This is the floor of a 10-inch quadcopter and the lower jaw for its four arms, which are 18 mm wide, 7 mm thick, lie at 45 degrees to the body and are closed from above by a 3 mm clamp plate; each arm may lift with 40 N at 213.5 mm from the centre. From the aircraft's centre, with x toward the tail, it takes two M3 bolts per arm at 36.5 mm out and 4.5 mm either side of the arm's middle, M3 stack screws on a 30.5 mm square, M3 posts at x = -93, -47, 47 and 107 with y = ±13, M2 screws on a 20 mm square round x = -71.5, and 2.2 mm tapping screws at (-99.5, ±14) and (100.5, ±9). A receiver 32 mm long and 18 mm wide is tied down at x = 78, and 20,000 plates a year fly over dust and grass.

The plate must hold four arms against bending and carry everything else at little weight. Carbon-fibre epoxy sheet, 3 mm thick, is routed to outline.

With the clamp plate it forms two skins 10 mm apart. Two arms at full thrust put 2 x 40 N x 151 mm / 10 mm = 1,210 N into each skin, and over the 42 mm waist that is 10 MPa. Ears run out along the arms past the bolts, to 43 mm from the centre, so each root is backed over its whole clamped length.

Fore and aft the body is 35 mm wide at the posts, which leaves 2.9 mm of plate outside each post hole. Between posts it narrows to 29 mm. In the rear bay that waist keeps the receiver's tie from sliding out toward the posts. Four 10 mm windows take out weight where no screw needs the plate. Inside corners have at least 1.8 mm radius, so a 3.2 mm cutter gets round them.

The model, in build123d:

```python
"""Main plate."""

import math
from build123d import *

PLATE_T = 3
FRONT_X, MID_X, REAR_X, POST_Y = -93, 47, 107, 13
M3_HOLE = 3.2
M2_HOLE = 2.2
STACK = 30.5                        # standard flight-stack square
STACK_R = STACK / math.sqrt(2)
BOLT_R, BOLT_V = 36.5, 4.5
ROOT_HALF = 9
EAR_END = 43
BODY_HALF, BAY_HALF, WAIST_HALF = 17.5, 14.5, 21
NOSE_X = -104
TAIL_X = 112
FLOOR_WINDOWS = (46, 66, 88)
FLOOR_WINDOW = 10
ROTORS = {"front left": (225, 1, 154), "front right": (135, -1, 160), "rear right": (45, 1, 100), "rear left": (315, -1, 182)}
COLUMN_X = -99.5
COLUMN_Y = 14
LUG_X = 100.5
LUG_Y = 9
LUG_HOLE = 2.4
VTX_X = -71.5
VTX_HOLES = 20
POSTS = [(x, s * POST_Y) for x in (FRONT_X, REAR_X, -MID_X, MID_X) for s in (-1, 1)]


def on_arm(angle, r, v=0):
    """x, y of a place on the arm that points toward angle."""
    c, s = math.cos(math.radians(angle)), math.sin(math.radians(angle))
    return r * c - v * s, r * s + v * c


ARM_ANGLES = [angle for angle, _, _ in ROTORS.values()]
ARM_BOLTS = [on_arm(a, BOLT_R, s * BOLT_V) for a in ARM_ANGLES for s in (-1, 1)]
STACK_HOLES = [on_arm(a, STACK_R) for a in ARM_ANGLES]
BOOM_SCREWS = [(LUG_X, s * LUG_Y) for s in (-1, 1)]
MOUNT_SCREWS = [(COLUMN_X, s * COLUMN_Y) for s in (-1, 1)]
VTX_SCREWS = [(VTX_X + i * VTX_HOLES / 2, j * VTX_HOLES / 2) for i in (-1, 1) for j in (-1, 1)]


def outline(corners, plane=Plane.XY):
    """A sketch through corners (x, y) or (x, y, radius)."""
    with BuildSketch() as sketch:
        with BuildLine():
            Polyline(*[c[:2] for c in corners], close=True)
        make_face()
        for c in corners:
            if len(c) > 2 and c[2]:
                fillet(sketch.vertices().sort_by_distance((*c[:2], 0))[0], c[2])
    return plane * sketch.sketch


def both_sides(half):
    """Corners on the +y side, followed by their mirror images."""
    return half + [(x, -y, *radius) for x, y, *radius in reversed(half) if y]


def ears():
    """The plate edge on the +y side that covers the roots of both arms, from front to rear."""
    rear = [(*on_arm(45, (2 * WAIST_HALF) / math.sqrt(2) - ROOT_HALF, ROOT_HALF), 8), (*on_arm(45, EAR_END, ROOT_HALF), 4), (*on_arm(45, EAR_END, -ROOT_HALF), 4)]
    return [(-x, y, radius) for x, y, radius in reversed(rear)] + rear


def armpit(half):
    """x at which an arm's inner edge is half away from the centre line."""
    return half + ROOT_HALF * math.sqrt(2)


front = [(NOSE_X, BODY_HALF, 4), (FRONT_X + 6, BODY_HALF, 4), (FRONT_X + 11, BAY_HALF, 4), (-MID_X - 11, BAY_HALF, 4), (-MID_X - 6, BODY_HALF, 4), (-armpit(BODY_HALF), BODY_HALF, 1.8)]
rear = [(armpit(BODY_HALF), BODY_HALF, 1.8), (MID_X + 6, BODY_HALF, 4), (MID_X + 11, BAY_HALF, 4), (REAR_X - 19, BAY_HALF, 4), (REAR_X - 14, BODY_HALF, 4), (TAIL_X, BODY_HALF, 3), (TAIL_X, 8.5, 2), (TAIL_X - 8, 5, 3)]
with BuildPart() as plate:
    extrude(outline(both_sides(front + ears() + rear)), PLATE_T, dir=(0, 0, 1))
    with BuildSketch():
        with Locations(*POSTS, *ARM_BOLTS, *STACK_HOLES):
            Circle(M3_HOLE / 2)
        with Locations(*VTX_SCREWS):
            Circle(M2_HOLE / 2)
        with Locations(*BOOM_SCREWS, *MOUNT_SCREWS):
            Circle(LUG_HOLE / 2)
        with Locations(*[(x, 0) for x in (VTX_X, *FLOOR_WINDOWS)]):
            RectangleRounded(FLOOR_WINDOW, FLOOR_WINDOW, 2)
    extrude(amount=PLATE_T, mode=Mode.SUBTRACT)

result = plate.part
```
